- Ties the lower front shell of a robot's body to its frame.
- Two upright posts, 20 x 20, centres 210 apart. The middle between their front faces, 320 above the floor, is the datum. An M5 bolt comes through each post from behind.
- The shell is formed plastic, 2.8 thick. At 113 to each side its inside lies roughly 160 ahead of the posts. There it leans back about 21 degrees and curves away to the side.
- The shell's shape scatters by up to about 1 mm, and no fastener may show outside.
- A second shell, the apron, covers this one in front, at this height out to about 160 to each side. Once the apron is off, shell and bridge come off forward as one.
- A guest's knee or case presses on the shell with 100 N.
- One per robot, 200 a year.

The apron would hide screws at the shell end, so that end need not be glued. I glue it all the same, since adhesive takes up the scatter without shims, and bolt the post end. I bend one strip of 2.5 mm DC01 steel, 24 high, and zinc plate it. A web lies across both posts, and a leg runs forward from each end, 18 outside the post's centre.

Each leg ends in a tab that turns inward and lies against the shell. The leg's end is cut on a slant, so a single bend line follows the shell's lean and the tab still lies flat for the adhesive. The glue line takes up the forming scatter.

Press nuts sit in 6.4 holes in the web, so the bolts from behind need no spanner in front.

A 100 N push in the middle puts 50 N along each leg; right at one leg, it puts all 100 N along that one. At about 155 long, a 24 x 2.5 leg would buckle only above 600 N, even with its tip free.

The model, in CadQuery:

```python
"""Skirt bridge: it carries the skirt, the lower front shell.
The origin is on the floor in the middle of the robot; -y is forward and z is up. The brief's datum lies at (0, -65, 320)."""

import functools
import math
import cadquery as cq

WALL, SKIRT_WALL = 3, 2.8  # formed body shells; the front shell is drawn deepest
BOND = 0.1  # glue line
BODY = [
    (190, 300, 300, 75, 0, 300, 0),
    (243, 283, 283, 70, 0, 283, 0),
    (312, 258, 258, 64, 0, 257, 0),
    (380, 236, 235, 58, 3, 232, 3),
    (450, 217, 213, 54, 7, 209, 8),
    (520, 198, 194, 50, 12, 187, 14),
    (590, 181, 178, 45, 18, 167, 20),
    (660, 169, 166, 42, 24, 151, 26),
    (730, 168, 160, 42, 28, 142, 32),
    (800, 174, 162, 42, 32, 139, 36),
    (860, 182, 170, 42, 36, 141, 40),
    (915, 194, 183, 42, 42, 145, 44),
    (955, 204, 204, 40, 54, 148, 46),
    (979, 209, 225, 34, 80, 149, 48),
    (1005, 212, 210, 30, 100, 150, 50),
    (1031, 214, 195, 30, 100, 150, 50),
    (1057, 215, 180, 30, 100, 149, 50),
    (1083, 215, 165, 29, 100, 147, 50),
    (1109, 213, 150, 27, 100, 143, 50),
    (1135, 207, 135, 22, 100, 137, 50),
    (1161, 198, 120, 14, 100, 129, 50),
    (1187, 187, 105, 9, 100, 118, 50),
    (1213, 176, 90, 9, 90, 103, 50),
    (1234, 167, 76, 11, 75, 86, 48),
    (1247, 156, 62, 16, 55, 69, 42),
    (1253, 128, 52, 22, 35, 56, 30),
    (1256, 88, 46, 20, 15, 47, 15),
    (1260, 56, 40, 14, 0, 40, 0),
    (1270, 36, 32, 9, 0, 32, 0),
    (1284, 25, 25, 6, 0, 25, 0),
]
PRESS_NUT = {5: (6.4, 10, 3)}  # for sheet too thin to tap: hole, collar and its height
SHEET = 2.5  # bent brackets; the inner bend radius is the same
POST = 20
FRONT_POST = (105, -55)
BRIDGE_Z = {"skirt": 320}
BRIDGE_H, BRIDGE_LEG, BRIDGE_TAB = 24, 18, 16  # height; from a post's centre out to its leg; length of a bonded tab


def fair(rows, t):
    """The row at t on the fair curve (a cubic B-spline) that the rows control; t counts rows from 0."""
    first, last = ([2 * a - b for a, b in zip(*pair)] for pair in (rows[:2], rows[:-3:-1]))
    i = min(max(int(t), 0), len(rows) - 2)
    f = t - i
    a, b, c, d = (1 - f) ** 3, 3 * f**3 - 6 * f * f + 4, 3 * (f + f * f - f**3) + 1, f**3
    return [(a * p + b * q + c * r + d * s) / 6 for p, q, r, s in zip(*[first, *rows, last][i : i + 4])]


def steps(start, end, count):
    return [start + (end - start) * k / count for k in range(count + 1)]


def root(rising, low, high):
    """Where a rising function passes zero."""
    for _ in range(26):
        middle = (low + high) / 2
        low, high = (middle, high) if rising(middle) < 0 else (low, middle)
    return low


@functools.cache
def quarter(half, depth, lean, square):
    """Control points of a section between an ellipse and a flat face with leaning flanks."""
    k, face, turn = square / 100, half - lean, math.pi / 16
    swell = (1 - k) * 3 / (2 + math.cos(turn))
    boxy = [*[(face * f, 1) for f in (0, 0.3, 0.58, 0.8, 0.93, 1)], (face + 0.25 * lean, 0.85), (face + 0.8 * lean, 0.45), (half + 0.1 * lean, 0)]
    points = [(swell * half * math.sin(j * turn) + k * x, depth * (swell * math.cos(j * turn) + k * y)) for j, (x, y) in enumerate(boxy)]
    return [(-points[1][0], points[1][1]), *points, *[(x, -y) for x, y in points[-2::-1]]]


def across(half, depth, lean, square, u):
    """The point of that section at u: 0 in the middle of its face, 1 and -1 on the parting."""
    x, y = fair(quarter(half, depth, lean, square), 1 + 8 * abs(u))
    return math.copysign(x, u), y


def skirt_skin(t, u):
    z, half, depth, lean, square = fair(BODY, t)[:5]
    x, y = across(half, depth, lean, square, u)
    return cq.Vector(x, -y, z)


def normal(skin, t, u):
    here = skin(t, u)
    return (skin(t, u + 1e-4) - here).cross(skin(t + 1e-4, u) - here).normalized()


def lifted(skin, t, u, by):
    return skin(t, u) + normal(skin, t, u) * by


def lofted(skin, levels, by=0, spans=32):
    """The solid inside a skin, moved out or in along its normals."""
    wires = []
    for t in levels:
        rib = [lifted(skin, t, u, by) for u in steps(-1, 1, spans)]
        if t in (levels[0], levels[-1]):
            level = sum(p.z for p in rib) / (spans + 1)
            rib = [cq.Vector(p.x, p.y, level) for p in rib]
        curve = cq.Edge.makeSpline(rib, parameters=list(range(spans + 1)))
        wires.append(cq.Wire.assembleEdges([curve, cq.Edge.makeLine(rib[-1], rib[0])]))
    return cq.Solid.makeLoft(wires)


def spot(skin, rows, x, z, by=0):
    """The plane that touches a skin at x and z."""
    t, u = 0, 0
    for _ in range(4):
        t = root(lambda t: lifted(skin, t, u, by).z - z, 0, len(rows) - 1)
        u = root(lambda u: lifted(skin, t, u, by).x - x, -1, 1)
    out = normal(skin, t, u)
    return cq.Plane(lifted(skin, t, u, by), cq.Vector(0, 0, 1).cross(out), out)


def bent(plane, line, width, t=SHEET):
    """A strip whose middle follows the line, bent with an inner radius of its thickness."""
    points = [complex(*p) for p in line]
    ways = [(b - a) / abs(b - a) for a, b in zip(points, points[1:])]
    mitres = [1j * t / 2 * (a + b) / (1 + (a / b).real) for a, b in zip([ways[0], *ways], [*ways, ways[-1]])]
    outline = [*(p - m for p, m in zip(points, mitres)), *[p + m for p, m in zip(points, mitres)][::-1]]
    strip = (
        cq.Workplane(plane)
        .workplane(offset=-width / 2)
        .polyline([(p.real, p.imag) for p in outline])
        .close()
        .extrude(width)
    )
    for p, m, a, b in zip(points[1:], mitres[1:], ways, ways[1:]):
        inner = m if (b / a).imag > 0 else -m
        for corner, radius in ((p + inner, t), (p - inner, 2 * t)):
            middle = plane.toWorldCoords((corner.real, corner.imag, 0)).toTuple()
            strip = strip.edges(cq.selectors.NearestToPointSelector(middle)).fillet(radius)
    return strip


post = FRONT_POST
z, web, leg = BRIDGE_Z["skirt"], post[1] - (POST + SHEET) / 2, post[0] + BRIDGE_LEG
root_end = web - 3 * SHEET

# the tab, bonded to the inside of the skirt
touch = spot(skirt_skin, BODY, leg - BRIDGE_TAB / 2 - 2, z, -WALL - SHEET / 2)
out = touch.zDir
fold = cq.Vector(1, 0, 0).cross(out).normalized()
sideways = fold.cross(out)
foot = [touch.origin + fold * up + sideways * side for up in steps(-BRIDGE_H / 2, BRIDGE_H / 2, 4) for side in steps(-BRIDGE_TAB / 2, BRIDGE_TAB / 2, 4)]
inside = lofted(skirt_skin, steps(0, 11.4, 23), -SKIRT_WALL)
room = min(
    max((v.Center() - p).dot(out) for v in cq.Edge.makeLine(p - out * 8, p + out * 8).intersect(inside).Vertices())
    for p in foot
)
bend = cq.Plane(touch.origin + out * (room - SHEET / 2 - 0.8 * BOND), cq.Vector(1, 0, 0), fold)

along = bend.toLocalCoords(bend.origin + sideways)
edge = bend.toLocalCoords(cq.Vector(leg, root_end, z - BRIDGE_H / 2))
knee = along * (edge.x / along.x)
stub = knee + cq.Vector(0, math.copysign(4 * SHEET, edge.y - knee.y), 0)
tip = knee.normalized() * (-BRIDGE_TAB / 2)
tab = bent(bend, [(p.x, p.y) for p in (stub, knee, tip)], BRIDGE_H)

# the plate that runs on from the leg to the tab
ends = sorted((bend.toWorldCoords((stub.x, stub.y, end * BRIDGE_H / 2)) for end in (1, -1)), key=lambda p: -p.z)
plate = (
    cq.Workplane("YZ", origin=(leg - SHEET / 2, 0, 0))
    .polyline([(root_end, z - BRIDGE_H / 2), (root_end, z + BRIDGE_H / 2), *[(p.y, p.z) for p in ends]])
    .close()
    .extrude(SHEET)
)

nut_hole = (
    cq.Workplane("XZ", origin=(post[0], web + SHEET, z))
    .circle(PRESS_NUT[5][0] / 2)
    .extrude(2 * SHEET)
)

result = (
    bent(cq.Plane.XY((0, 0, z)), [(0, web), (leg, web), (leg, root_end)], BRIDGE_H)
    .union(plate)
    .union(tab)
    .cut(nut_hole)
    .mirror("YZ", union=True)
    .clean()
)
```
